Welding current has to leave a turning steel plate without passing its bearings. This part slides on the plate's back and hands the current to a cable. Depths are measured down from that back.

1. Current: 300 A. Sliding speed: up to 3.7 m a minute.
2. The bare track runs from 221 to 249 mm radius.
3. Guide: an insulating sleeve with a 12.2 mm bore, from 17 to 79 deep, with its axis at 237 mm radius. Its upper end must stop the part after 4 mm of downward travel.
4. Spring: 20 mm outside, 2 mm wire, pushing upward with 77 N. Its top end rests at a depth of 10.
5. Cable lug for M12, 2.6 mm thick, with its lower face at 93.5. A full nut, 10.8 high, goes under it, and a thin one, 6 high, on top of it.
6. Dust and spatter around it.
7. 300 a year.

Copper is the choice for both jobs here, sliding contact and conductor, so head and stem are one turned piece with no joint to heat up.

The head is 25 mm across. With its edge chamfered, 24 mm touches, from 225 to 249 mm radius, which fits the 28 mm track and gives 452 mm²: 0.66 A/mm² at 300 A. It is 10 mm thick, down to the spring's seat.

Under the head a 15.7 mm collar, 3 mm long, centres the spring's 16 mm inside. The collar's lower face lies 13 mm deep, 4 mm above the guide, and so it sets the travel.

The 12 mm stem slides in the guide and carries 2.7 A/mm², or about 3.9 at the root of its thread. Its last 24 mm are threaded M12, for the lug with a nut on each side, and it ends 106 mm deep, just past the lower nut.

The part in CadQuery (millimetres):

```python
"""Brush shoe. z points up; the plate's back, from which the brief measures depths, lies at z = 102."""

import cadquery as cq

FACE = 130  # top face of the turning plate, above the origin
TABLE_T = 28
TABLE_BACK = FACE - TABLE_T
SHOE_D = 25
SHOE_T = 10
STEM_D = 12
STEM_END = -4
SPRING_SEAT_D = 15.7
SPRING_SEAT = 3

SHOE_UNDER = TABLE_BACK - SHOE_T

shoe = (
    cq.Workplane("XY", origin=(0, 0, SHOE_UNDER))
    .circle(SHOE_D / 2)
    .extrude(SHOE_T)
    .faces(">Z")
    .edges()
    .chamfer(0.5)
    .faces("<Z")
    .workplane()
    .circle(SPRING_SEAT_D / 2)
    .extrude(SPRING_SEAT)
    .faces("<Z")
    .edges()
    .chamfer(0.5)
    .faces("<Z")
    .workplane()
    .circle(STEM_D / 2)
    .extrude(SHOE_UNDER - SPRING_SEAT - STEM_END)
    .faces("<Z")
    .edges()
    .chamfer(1.2)
)

result = shoe
```
